- Needed: a housing on the right flank of a delivery robot for one forward-looking camera; 1,500 a year, white.
- Datum: the robot's vertical axis and the floor. "Out" is the distance to the right.
- Body flank: 186 mm out at 750 mm height, 193 at 850, nearly upright, curving in to front and rear.
- Screws come from inside the body at 866 mm height, 16 mm ahead of and behind the axis; their heads bear on the inside of the body's wall, 191.4 mm out. A 12 mm cable hole lies between them.
- Camera: 17 wide, 20 deep, 52 high. Its inner side is 211 out, its middle 28 ahead and 802 high. A flange facing out, 225 out, has screw holes 10 ahead, at 786 and 818 high.
- The camera looks forwards through a separate pane, 20.8 x 55.8 mm, which is glued into the housing.
- Room: within 255 mm of the axis, so that it can't strike walls in a turn.
- Load: a hand's push or pull of 100 N.

The camera needs a closed shell that is open only towards the body. I mould it in ABS, white in the mass, with a 2.5 mm wall. It pulls off sideways, and a slide forms the window opening, which faces forwards.

The pod is 92 mm long and reaches 239 mm out, so it stays inside the turning circle. Its open edge follows the flank with 0.1 mm to spare. Towards the top it runs in against the body, leaving no ledge. The lower outer edge is rounded by 3 mm.

Two bosses for 4.2 mm thread-forming screws end on the body's flank, so the pod is held from inside and shows no screw. A 100 N pull at the lower edge pries about the upper one, some 30 mm above the screws: 100 x 128 / 30 = 427 N, or about 210 N on each. Two smaller bosses, for 2.9 mm screws, meet the camera's flange; the camera goes in before the pod is hung.

The opening is 21 x 56 mm with 3 mm corners, which leaves 0.1 mm all round the pane for the adhesive.

The part in CadQuery (millimetres):

```python
"""Right pod."""

import math
import cadquery as cq

DRAFT, BOSS_DRAFT = 1.5, 0.6
BOND = 0.1  # gap between the pod's open edge and the body's flank
PILOT = {2.9: 2.3, 4.2: 3.3}  # cored holes for thread-forming screws
BOSS_D = {2.9: 5.8, 4.2: 7.6}
BODY = [(350, 236, 238, 0.56), (450, 209, 204, 0.76), (550, 189, 188, 0.93), (650, 182, 184, 1),
        (750, 186, 186, 1), (850, 193, 189, 1), (950, 198, 191, 1)]
WINDOW_ROUND = 3
POD = [(758, 46, 58, 1.1), (793, 46, 61, 1.1), (828, 46, 61, 1.1), (863, 43, 49, 1.05), (898, 36, 14, 0.9)]
POD_ROOT, POD_Z, POD_WALL = 178, 768, 2.5
POD_WINDOW, POD_ROUND = ((210, 231), (774, 830)), 3
POD_SCREWS = [(-16, 866, 191.4), (16, 866, 191.4)]  # y, z, and x of the head's seat
POD_CAMERA, POD_CAMERA_EARS, POD_CAMERA_FLANGE = (211, -28, 802), [(18, -16), (18, 16)], 12


def boss(start, screw, length):
    """Cored boss for a thread-forming screw, from its seat toward the wall."""
    spread = length * math.tan(math.radians(BOSS_DRAFT))
    outer, core = BOSS_D[screw] / 2, (PILOT[screw] + 0.15) / 2
    post = cq.Solid.makeCone(outer, outer + spread, length, cq.Vector(start), cq.Vector(1, 0, 0))
    bore = cq.Solid.makeCone(core, core - spread, length, cq.Vector(start), cq.Vector(1, 0, 0))
    return cq.Workplane(obj=post).cut(cq.Workplane(obj=bore))


def half_outline(width, depth, fullness, z, start=0, draft=DRAFT):
    """The front half of a section, from y = start round to y = start, closed by a straight line.
    Its sides lean in by the draft."""
    reach = 3 * fullness * (depth + start)
    lean = reach * math.tan(math.radians(draft))
    points = [cq.Vector(width, start, z), cq.Vector(0, -depth, z), cq.Vector(-width, start, z)]
    tangents = [cq.Vector(-lean, -reach, 0), cq.Vector(-3 * fullness * width, 0, 0), cq.Vector(-lean, reach, 0)]
    curve = cq.Edge.makeSpline(points, tangents=tangents, parameters=[0, 1, 2], scale=False)
    return cq.Wire.assembleEdges([curve, cq.Edge.makeLine(points[-1], points[0])])


def skin(inset=0):
    """The front half of the body, inset from its outer face. It runs 2 mm past the middle, and above and below the pod."""
    sections = [half_outline(width - inset, depth - inset, full, z, start=2) for z, width, depth, full in BODY]
    return cq.Workplane(obj=cq.Solid.makeLoft(sections))


def body_flank(inset=-BOND):
    """Both halves of the body, as the pods meet it."""
    front = cq.Workplane("XZ", origin=(0, 0, 650)).rect(600, 700).extrude(300)
    half = skin(inset).intersect(front)
    return half.union(half.mirror("XZ"))


def pod_body(inset=0):
    """The left pod, rooted inside the body. Toward the top the wall is measured more and more aslant."""
    slant = (1, 1, 1, 1.25, 1.8)
    root = cq.Location(cq.Vector(POD_ROOT - inset, 0, 0), cq.Vector(0, 0, 1), 90)
    sections = [half_outline(half - inset, reach + inset - inset * k, full, z).moved(root)
                for (z, half, reach, full), k in zip(POD, slant)]
    lean = math.radians(DRAFT)
    floor = cq.Plane(origin=(POD_ROOT, 0, POD_Z + inset), xDir=(0, 1, 0), normal=(-math.sin(lean), 0, math.cos(lean)))
    above = cq.Workplane(floor).rect(300, 300).extrude(200)
    body = cq.Workplane(obj=cq.Solid.makeLoft(sections)).intersect(above)
    if not inset:
        body = body.faces("<Z").edges(">X").fillet(POD_ROUND)
    return body


def pod_window_frame():
    (x0, x1), (z0, z1) = POD_WINDOW
    return (
        cq.Workplane("XZ", origin=((x0 + x1) / 2, -30, (z0 + z1) / 2))
        .rect(x1 - x0, z1 - z0)
        .extrude(30)
        .edges("|Y")
        .fillet(WINDOW_ROUND)
    )


def make_left_pod():
    x, y, z = POD_CAMERA
    posts = [boss((face, sy, sz), 4.2, 60) for sy, sz, face in POD_SCREWS]
    posts += [boss((x + POD_CAMERA_FLANGE + 2, y + dy, z + dz), 2.9, 40) for dy, dz in POD_CAMERA_EARS]
    pod = pod_body().cut(pod_body(POD_WALL)).cut(body_flank()).cut(pod_window_frame())
    room, flank = pod_body(POD_WALL - 1), body_flank(0)
    for post in posts:
        pod = pod.union(post.intersect(room).cut(flank))
    return pod


result = make_left_pod().mirror("YZ")
```
